On the base of a large robot arm, a bought gauge cartridge (M8 × 1, 22 mm long) feels for a notch in the reducer case that turns above the base, so that the first axis can be zeroed; we need the piece that holds it, 800 a year. Measured from that axis and from the base's flat top, the cartridge points radially inward, 8.5 mm up, with its tip at a radius of 191 mm, and its head must stay free for a probe from outside. The case is 190 mm in radius and has a flange whose underside is 17 mm above the base; the base offers two M5 threads, 10 mm deep, at a radius of 200 mm and 17 mm to each side, on a machined face that ends at a radius of 207 mm, and there is no load beyond the probe's push. The piece is screwed on before the reducer is lowered over it.

The room is a slot 17 mm high between the base and a turning flange, so the block has to be low and stand clear of the case.

Its profile is the same all along the radial direction. It can therefore be laser cut from 20 mm mild steel, then drilled and tapped in a jig and painted. The thickness runs from a radius of 193 to 213 mm: 3 mm clear of the case, and 6 mm out over the edge of the machined face, which does no harm at so small a load. It also gives the cartridge 20 mm of thread, with 2 mm of its tip showing.

The middle is a hump 18 mm wide and 15 mm high, which leaves 2 mm under the flange. On either side an ear 8 mm high takes an M5 screw through a 5.5 mm hole. The screw's head then ends at 13 mm, below the flange too. Over the ears the block is 46 mm wide.

The part in build123d (millimetres):

```python
"""Gauge block. y is the height above the base's flat top; z runs radially outward, from 0 at a radius of 193; x = 0 is the cartridge's middle."""

import math
from collections import namedtuple
from build123d import *

PLATE_T = 25
SHOULDER_X, SHOULDER_Z = 350, 675
LINK_L = 1150
POSE = {"A1": 0, "A2": -122, "A3": 147, "A4": 0, "A5": -90, "A6": 0}
STOCK = 4  # on cast faces that are machined
LEAD_IN = 0.8
HOUSED = 0.02  # N7, off the bore that holds a ball or roller bearing
PITCH = {3: 0.5, 4: 0.7, 5: 0.8, 6: 1, 8: 1.25, 10: 1.5, 12: 1.75, 14: 2, 16: 2, 20: 2.5, 24: 3}
CLEAR = {3: 3.4, 4: 4.5, 5: 5.5, 6: 6.6, 8: 9, 10: 11, 12: 13.5, 16: 17.5, 24: 25}
REAM_RUN = 3  # the drill goes so much deeper than the reamer
CENTRE = [(0, 0)]
LOW = (Align.CENTER, Align.CENTER, Align.MIN)
WAYS = {"+X": (1, 0, 0), "-X": (-1, 0, 0), "+Y": (0, 1, 0), "-Y": (0, -1, 0), "+Z": (0, 0, 1), "-Z": (0, 0, -1)}


def polar(radius, angle):
    return radius * math.cos(math.radians(angle)), radius * math.sin(math.radians(angle))


def ring(circle, count, start=0):
    """Places spaced evenly on a bolt circle."""
    return [polar(circle / 2, start + k * 360 / count) for k in range(count)]


def groups(circle, count, each, step, start=0):
    """Places on a bolt circle in evenly spaced groups."""
    return [polar(circle / 2, start + g * 360 / count + (k - (each - 1) / 2) * step) for g in range(count) for k in range(each)]


def corners(a, b):
    return [(a, b), (-a, b), (-a, -b), (a, -b)]


def facing(way, x=0, y=0, z=0):
    """The plane through a point that looks along an axis."""
    return Plane((x, y, z), x_dir=(0, 1, 0) if way[1] == "X" else (1, 0, 0), z_dir=WAYS[way])


Seat = namedtuple("Seat", "face d cored depth over at fit", defaults=(0, 0, STOCK + 2, CENTRE, False))
Holes = namedtuple("Holes", "face at d depth finish through pitch point sink", defaults=("", False, 0, 0.36, 0))
Groove = namedtuple("Groove", "face d depth way_in at", defaults=(CENTRE,))
Reducer = namedtuple("Reducer", "length carrier body flange flange_z race bore crank_at sun case_bolt case_at head_z bolt at notch ratio")
A1_GEAR = Reducer(130, 330, 380, 450, (22, 85), (145, 170), 120, 100, 58, 12, ring(416, 24, 7.5), 50, 16, ring(260, 16, 11.25), (30, 13.5), 64)
A2_GEAR = Reducer(125, 280, 320, 380, (10, 85), (128, 146), 56, 72, 15, 12, ring(352, 24, 7.5), 50, 16, groups(236, 4, 4, 14), (-75, 62), 257)
A3_GEAR = Reducer(105, 240, 270, 330, (8, 70), (110, 124), 34, 58, 12, 10, ring(302, 24, 7.5), 38, 12, groups(200, 3, 6, 15, 60), (90, 19), 251)
WRIST_GEAR = Reducer(68, 130, 160, 190, (42, 60), (56, 68), 47, 42, 22, 8, ring(176, 12), 60, 10, groups(98, 3, 3, 20, 60), (15, 10), 119)
Motor = namedtuple("Motor", "side length flange_t spigot circle bolt shaft shaft_l cap")  # cap: the thread of the way to the shaft's rear end
WRIST_MOTOR = Motor(126, 225, 12, 110, 145, 8, 24, 50, 25)
PLATE_X, PLATE_W = (-650, 1060), 1280
ANCHORS = [(x, y) for x in (-570, 980) for y in (-560, 560)]
FOOT_ANCHORS, FOOT_ANCHOR_D, FOOT_ANCHOR_SINK = corners(375, 190) + corners(190, 375), 22, 42  # for countersunk M20 anchors beside the foot bolts
FOOT_BOLTS = corners(375, 280) + corners(280, 375)
FOOT_PINS = corners(328, 328)[::2]
FOOT_PIN_D = 20
BASE_H = 210
BASE_SEAT_Z = 205
CLAMP_BOLTS = [(0, -54), (0, 54)]
SLIDER_L = 70
SLIDER_W = 100
SLIDER_BORE = 60.5
SLIDER_NOSE = 30
SLIDER_Z = (-70, 50, 91)  # its sole, its shoulders and the top of its nose, from the bar
GAUGE_BLOCK_T = 20
GAUGE_BLOCK_EAR = 8
GAUGE_BLOCK_SCREWS = [(-17, 7), (17, 7)]
A2_FACE_Y = -65
A3_FACE_H = 205
PORT_BOLTS = ring(108, 4, 45)
KEEPER_T, KEEPER_SCREW = 8, polar(38, -60)  # the plate that locks the balancer's pin
MOTOR_PLATE_T = 20
WRIST_MODULE = 2.5
Stage = namedtuple("Stage", "wheel pinion angle x seat")
STAGES = {"A4": Stage(44, 24, 39, -142, 55), "A5": Stage(44, 24, 141, -167, 33), "A6": Stage(48, 36, 270, -192, 17)}
MOTOR_AT = {name: polar(WRIST_MODULE * (s.wheel + s.pinion) / 2, s.angle) for name, s in STAGES.items()}
PLATE_BOLTS = [(s * y, z) for y, z in ((40, 127), (96, -37), (76, -105)) for s in (1, -1)] + [(0, -173)]
PLATE_PINS = [(-86, -70), (86, -70)]
PLATE_PIN_D = 8
A4_FACE_X = -248
PLUG_THREAD = (14, 1.5)
GAUGE_THREAD, SHORT_GAUGE, LONG_GAUGE = (8, 1), 22, 36
A2_GAUGE_ANGLE, A3_GAUGE_ANGLE, A5_GAUGE_ANGLE = A2_GEAR.notch[0] - POSE["A2"], 360 - POSE["A3"] - A3_GEAR.notch[0], 15


def aimed(plane, radius, angle, z=0, slant=0):
    """The plane of a cartridge's tip: it looks away from the axis of that plane, and leans toward its z."""
    return Plane(plane.location * Rot(0, 0, angle) * Pos(radius, 0, z) * Rot(0, 90 - slant, 0))


GAUGES = {
    "A1": (facing("+Z", y=A1_GEAR.notch[1] + BASE_SEAT_Z - BASE_H, z=GAUGE_BLOCK_T - SHORT_GAUGE), SHORT_GAUGE, (2, 22)),
    "A2": (aimed(facing("-Y", SHOULDER_X, A2_FACE_Y, SHOULDER_Z), A2_GEAR.flange / 2 + 1, A2_GAUGE_ANGLE, A2_GEAR.notch[1]), LONG_GAUGE, (6, 25)),
    "A3": (aimed(facing("-Y", LINK_L, -A3_FACE_H), A3_GEAR.flange / 2 + 3, A3_GAUGE_ANGLE, -A3_GEAR.notch[1]), SHORT_GAUGE, (4, 21)),
    "A4": (aimed(facing("-X", A4_FACE_X), WRIST_GEAR.body / 2 + 1, *WRIST_GEAR.notch), SHORT_GAUGE, (0, 14)),
    "A5": (aimed(facing("-Y"), 73, A5_GAUGE_ANGLE, -74, -20), LONG_GAUGE, (5, 35)),
    "A6": (aimed(Plane.XY, WRIST_GEAR.body / 2 + 1, -WRIST_GEAR.notch[0], -1, 40), LONG_GAUGE, (-4, 29)),
}


def gauge_hole(axis):
    tip, _, (low, high) = GAUGES[axis]
    return [Holes(tip.offset(high), CENTRE, GAUGE_THREAD[0], high - low, "tap", True, GAUGE_THREAD[1])]


EYE_D = 90
EYE_W = 50
EYE_BEARING, EYE_THREAD_L, NIPPLE_ANGLE = (68, 38), 24, -70  # outside and width of an SL04 5008 PP, 82 kN dynamic against the rod's 42 kN
STUD_SCREWS = ring(24, 3, 90)
BARREL_D = 80
ROD_D = 32
HEAD_L = 50
EYE_NECK = 75
GUIDE_D = 40
GUIDE_L = 26
ROD_SEAL_Z, ROD_SEAL_GROOVE = 11, (40, 8)  # a closed groove in the head, as ISO 5597 asks
ACCUMULATOR_AT = 112
GAUGE_AT = 78


def half_section(points):
    """A face to revolve about Z, from (radius, z) or (radius, z, blend radius)."""
    with BuildSketch() as section:
        Polygon(*[p[:2] for p in points], align=None)
        for p in points:
            if len(p) > 2 and p[2]:
                fillet(section.vertices().sort_by_distance((p[0], p[1], 0))[0], p[2])
    return Plane.XZ * section.sketch.face()


def turned(points, plane=Plane.XY):
    return Solid.revolve(plane * half_section(points), 360, Axis(plane.origin, plane.z_dir))


def outline(circles, inset=0.0, lean=0.0):
    """Arcs of the circles (x, y, radius, lean) joined by their tangents, set in by inset and by a share of each one's lean."""
    rounds = [(Vector(c[0], c[1]), c[2] - inset - lean * (c[3] if len(c) > 3 else 0)) for c in circles]
    normals = []
    for (a, ra), (b, rb) in zip(rounds, rounds[1:] + rounds[:1]):
        normals.append(math.degrees(math.atan2((b - a).Y, (b - a).X) - math.acos((ra - rb) / (b - a).length)))
    edges = []
    for k, (centre, r) in enumerate(rounds):
        sweep = (normals[k] - normals[k - 1]) % 360 - (360 if r < 0 else 0)
        arc = [centre + Vector(*polar(r, normals[k - 1] + sweep * f)) for f in (0, 0.5, 1)]
        after, r_after = rounds[(k + 1) % len(rounds)]
        edges += [Edge.make_three_point_arc(*arc), Edge.make_line(arc[2], after + Vector(*polar(r_after, normals[k])))]
    return Wire(edges)


def oblong(x0, x1, y0, y1, r):
    return [(x1 - r, y0 + r, r), (x1 - r, y1 - r, r), (x0 + r, y1 - r, r), (x0 + r, y0 + r, r)]


def log(plane, d, low, high):
    """A round boss or core print that lies in the parting."""
    return Solid.make_cylinder(d / 2, high - low, plane.offset(low))


def cutter(cut):
    """What one seat or hole takes away."""
    r = cut.d / 2
    if isinstance(cut, Groove):
        return log(Plane.XY, cut.d, -cut.depth, 0)
    if isinstance(cut, Seat):
        mouth = [(r, -LEAD_IN), (r + LEAD_IN, 0), (r + LEAD_IN, cut.over)] if cut.fit else [(r, cut.over)]
        return turned([(0, -cut.depth), (r, -cut.depth), *mouth, (0, cut.over)])
    if cut.finish == "tap" and not cut.through:
        pitch = cut.pitch or PITCH[cut.d]
        core, end = r - pitch / 2, -cut.depth - 3 * pitch
        return turned([(0, end - cut.point * core), (core, end), (core, -cut.depth), (r, -cut.depth), (r, 0.5), (0, 0.5)])
    if cut.finish == "ream" and not cut.through:
        core, end = (math.floor(cut.d) - 0.3) / 2, -cut.depth - REAM_RUN
        return turned([(0, end - cut.point * core), (core, end), (core, -cut.depth), (r, -cut.depth), (r, 0.5), (0, 0.5)])
    if cut.sink:
        return turned([(0, -cut.depth - 1), (r, -cut.depth - 1), (r, r - cut.sink / 2), (cut.sink / 2 + 0.5, 0.5), (0, 0.5)])
    return turned([(0, -cut.depth - (1 if cut.through else cut.point * r)), (r, -cut.depth - cut.through), (r, 0.5), (0, 0.5)])


def machine(cuts):
    """Takes seats and holes out of the part that is being built."""
    for cut in cuts:
        with Locations(*[cut.face.location * Pos(*at) for at in cut.at]):
            add(cutter(cut), mode=Mode.SUBTRACT)


def seen_from_behind(places):
    return [(u, -v) for u, v in places]


ROD_THREAD = 24
Plate = namedtuple("Plate", "outline thickness cut machined")
MOTOR_PLATE_BORES = list(MOTOR_AT.values())
PORT_GAUGE, PORT_ACCUMULATOR = (12, 1.5), (18, 1.5)
HEAD_HALF_W, HEAD_END, SPOT = 26, ACCUMULATOR_AT + 27, 3
HEAD_PLUG_FACES = [facing(way, y=side * (HEAD_END - SPOT), z=HEAD_L / 2) for way, side in (("+Y", 1), ("-Y", -1))]
GAUGE_FACE, ACCUMULATOR_FACE = facing("-X", SPOT - HEAD_HALF_W, GAUGE_AT, HEAD_L / 2), facing("-Z", z=1)
ACCUMULATOR_PORTS = [(0, -ACCUMULATOR_AT), (0, ACCUMULATOR_AT)]
NIPPLE_FACE = aimed(Plane.XY, EYE_D / 2, NIPPLE_ANGLE, EYE_W / 2)
BLOCK_H, BLOCK_T, BLOCK_SCREW = 28, 20, (17, 18)
HOLDER_BOLTS = [(272, -25), (272, 25)]
HOLDER_CLAMP = (176, -75)


def head_half(side):
    return [(side * x, side * y, r) for x, y, r in ((0, 0, 50), (HEAD_HALF_W + 12, 54, -12), (HEAD_HALF_W - 10, HEAD_END - 10, 10), (10 - HEAD_HALF_W, HEAD_END - 10, 10), (-HEAD_HALF_W - 12, 54, -12))]


def slider_half(side):
    (sole, shoulder, top), body, nose = SLIDER_Z, SLIDER_L / 2, SLIDER_NOSE / 2
    return [(side * x, y, r) for x, y, r in ((body - 4, sole + 4, 4), (body - 4, shoulder - 4, 4), (nose + 8, shoulder + 8, -8), (nose - 4, top - 4, 4))]


PLATES = {
    "Floor plate": Plate(oblong(*PLATE_X, -PLATE_W / 2, PLATE_W / 2, 8), PLATE_T, [(at, 26) for at in ANCHORS],
                         [Holes(facing("+Z", z=PLATE_T), FOOT_BOLTS, 24, PLATE_T, "tap", True), Holes(facing("+Z", z=PLATE_T), FOOT_PINS, FOOT_PIN_D, PLATE_T, "ream", True),
                          Holes(facing("+Z", z=PLATE_T), FOOT_ANCHORS, FOOT_ANCHOR_D, PLATE_T, through=True, sink=FOOT_ANCHOR_SINK)]),
    "Motor plate": Plate([(105, 105, 36), (-105, 105, 36), (-111, 10, 24), (-45, -149, 36), (45, -149, 36), (111, 10, 24)], MOTOR_PLATE_T, [(at, WRIST_MOTOR.spigot - 3) for at in MOTOR_PLATE_BORES],
                         [Seat(facing("-Z"), WRIST_MOTOR.spigot, WRIST_MOTOR.spigot - 4, MOTOR_PLATE_T, 0, seen_from_behind(MOTOR_PLATE_BORES), True),
                          Holes(facing("-Z"), [(u + a, b - v) for u, v in MOTOR_PLATE_BORES for a, b in ring(WRIST_MOTOR.circle, 4, 45)], 8, 13, "tap"),
                          Holes(facing("-Z"), seen_from_behind(PLATE_BOLTS), CLEAR[8], MOTOR_PLATE_T, through=True), Seat(facing("-Z"), 14, 0, 9, 0, seen_from_behind(PLATE_BOLTS)),
                          Holes(facing("-Z"), seen_from_behind(PLATE_PINS), PLATE_PIN_D + 0.03, MOTOR_PLATE_T, "ream", True)]),
    "Balancer eye": Plate([(0, 0, EYE_D / 2), (EYE_NECK - 5, -17, 5), (EYE_NECK - 5, 17, 5)], EYE_W, [],
                          [Seat(facing("+Z", z=EYE_W), EYE_BEARING[0] - HOUSED, 0, (EYE_W + EYE_BEARING[1]) / 2, 0, fit=True), Seat(facing("+Z", z=(EYE_W - EYE_BEARING[1]) / 2), 62, 0, (EYE_W - EYE_BEARING[1]) / 2, 0),
                           Holes(facing("+X", EYE_NECK, z=EYE_W / 2), CENTRE, ROD_THREAD, EYE_THREAD_L + 3, "tap", pitch=2), Holes(NIPPLE_FACE, CENTRE, 6, (EYE_D - EYE_BEARING[0]) / 2, "tap", True)]),
    "Pin keeper": Plate([(0, 0, 28), (*KEEPER_SCREW, 14)], KEEPER_T, [((0, 0), CLEAR[12]), (KEEPER_SCREW, CLEAR[8])], []),
    "Stud keeper": Plate([(0.5, 0, 28), (-0.5, 0, 28)], KEEPER_T, [(at, CLEAR[8]) for at in STUD_SCREWS], []),
    "Stop slider": Plate(slider_half(1) + slider_half(-1)[::-1], SLIDER_W, [], [Holes(facing("+X", SLIDER_L / 2, z=SLIDER_W / 2), CENTRE, SLIDER_BORE, SLIDER_L, through=True)]),
    "Gauge block": Plate([(21, 2, 2), (21, GAUGE_BLOCK_EAR - 2, 2), (11, GAUGE_BLOCK_EAR + 2, -2), (7, 13, 2), (-7, 13, 2), (-11, GAUGE_BLOCK_EAR + 2, -2), (-21, GAUGE_BLOCK_EAR - 2, 2), (-21, 2, 2)], GAUGE_BLOCK_T, [],
                          [*gauge_hole("A1"), *[Holes(facing("+Y", u, GAUGE_BLOCK_EAR, v), CENTRE, CLEAR[5], GAUGE_BLOCK_EAR, through=True) for u, v in GAUGE_BLOCK_SCREWS]]),
    "Balancer head": Plate(head_half(1) + head_half(-1), HEAD_L, [],
                           [Seat(facing("-Z"), BARREL_D, 0, 8, 0, fit=True), Seat(facing("-Z", z=8), ROD_D + 0.4, 0, HEAD_L - GUIDE_L - 7, 0, fit=True),
                            Groove(facing("-Z", z=ROD_SEAL_Z), *ROD_SEAL_GROOVE, ROD_D + 0.4), Seat(facing("+Z", z=HEAD_L), GUIDE_D, 0, GUIDE_L, 0, fit=True), Holes(facing("-Z", z=8), [(0, -27), (0, 27)], 6, 19),
                            Seat(ACCUMULATOR_FACE, 40, over=2, at=ACCUMULATOR_PORTS), Holes(ACCUMULATOR_FACE, ACCUMULATOR_PORTS, PORT_ACCUMULATOR[0], 16, "tap", pitch=PORT_ACCUMULATOR[1]),
                            *[cut for face in HEAD_PLUG_FACES for cut in (Seat(face, 30, over=SPOT + 2), Holes(face, CENTRE, 10, HEAD_END - SPOT - 25), Holes(face, CENTRE, PLUG_THREAD[0], 12, "tap", pitch=PLUG_THREAD[1]))],
                            Seat(GAUGE_FACE, 24, over=SPOT + 2), Holes(GAUGE_FACE, CENTRE, PORT_GAUGE[0], 15, "tap", pitch=PORT_GAUGE[1])]),
    "Hood block": Plate(oblong(-12, 26, 0, BLOCK_H, 2), BLOCK_T, [],
                        [Holes(facing("+Y", y=BLOCK_H, z=BLOCK_T / 2), CENTRE, CLEAR[8], BLOCK_H, through=True), Holes(facing("+Z", z=BLOCK_T), [BLOCK_SCREW], 5, BLOCK_T, "tap", True)]),
    "Port cover": Plate([(0.5, 0, 62.5), (-0.5, 0, 62.5)], 3, [(at, CLEAR[6]) for at in PORT_BOLTS], []),
    "Hose holder": Plate([(272, 25, 16), (225, 10, 30), (128, -75, 18), (230, -75, 22), (272, -25, 16)], 8, [(at, CLEAR[8]) for at in HOLDER_BOLTS],
                         [Holes(facing("+Z", z=8), [(HOLDER_CLAMP[0] + v, HOLDER_CLAMP[1]) for _, v in CLAMP_BOLTS], 8, 8, "tap", True)]),
}
name = "Gauge block"

plate = PLATES[name]
with BuildPart() as piece:
    extrude(Face(outline(plate.outline)), plate.thickness, dir=(0, 0, 1))
    for at, d in plate.cut:
        with Locations(at):
            Cylinder(d / 2, plate.thickness, align=LOW, mode=Mode.SUBTRACT)
    machine(plate.machined)

result = piece.part
```
